Our lab analyzer's touchscreen is worked with gloves on, so there is a stylus, 8 mm thick, and it needs a home in the side wall. Please design the piece behind the opening.

The wall is acrylic in two bonded layers. The inner one is 5 mm thick with a straight 14 mm hole; the outer one is 3 mm with the same hole, countersunk to 18 mm outside. The hole's axis is horizontal. Measured from the wall's outer face, at least 45 mm of stylus should go in. It must not drop into the machine, and drops of liquid that enter the hole must not get through either. The wall is flat for 10 mm around the hole's centre, and the first 70 mm behind it are free. Loads are only those of a hand putting a pen away. We need 200 a year.

A closed tube on the wall's inner face does both jobs: it stops the stylus and keeps liquid out. I turn it from ABS bar, drilled and parted off in one set-up; ABS bonds well to acrylic.

The 9 mm bore leaves 1 mm of play on the stylus. It ends 44.5 mm behind the inner face, which makes 52.5 mm from the outside, and 5.5 mm of solid material closes it. The body is 18 mm across, so its shoulder covers a ring 2 mm wide round the 14 mm hole for the adhesive. A 13.7 mm spigot, 1.5 mm long, centres it there and leaves room for glue. A 1 mm chamfer at the mouth guides the tip in.

The model, in FreeCAD:

```python
"""Stylus holder. Origin: on the hole's axis, in the wall's inner face, 8 mm behind the outer one; z is horizontal and points out of the machine."""

import FreeCAD as App
import Part
from FreeCAD import Vector

SIDE_HOLE_D = 14
HOLDER_D, HOLDER_L, HOLDER_BORE, HOLDER_DEPTH, HOLDER_SPIGOT = 18, 50, 9, 46, 1.5  # stylus holder behind the side opening
HOLDER_SPIGOT_D = SIDE_HOLE_D - 0.3


def section(*corners):
    """The half section of a round piece from (diameter, z)."""
    points = [Vector(d / 2, 0, z) for d, z in corners]
    return Part.Face(Part.makePolygon(points + points[:1]))


profile = section((0, -HOLDER_L), (HOLDER_D, -HOLDER_L), (HOLDER_D, 0), (HOLDER_SPIGOT_D, 0),
                  (HOLDER_SPIGOT_D, HOLDER_SPIGOT - 0.3), (HOLDER_SPIGOT_D - 2 * 0.3, HOLDER_SPIGOT),  # 0.3 chamfer
                  (HOLDER_BORE + 2 * 1, HOLDER_SPIGOT), (HOLDER_BORE, HOLDER_SPIGOT - 1),  # 1 mm chamfer
                  (HOLDER_BORE, HOLDER_SPIGOT - HOLDER_DEPTH), (0, HOLDER_SPIGOT - HOLDER_DEPTH))

result = profile.revolve(Vector(0, 0, 0), Vector(0, 0, 1), 360)
Part.show(result)
```
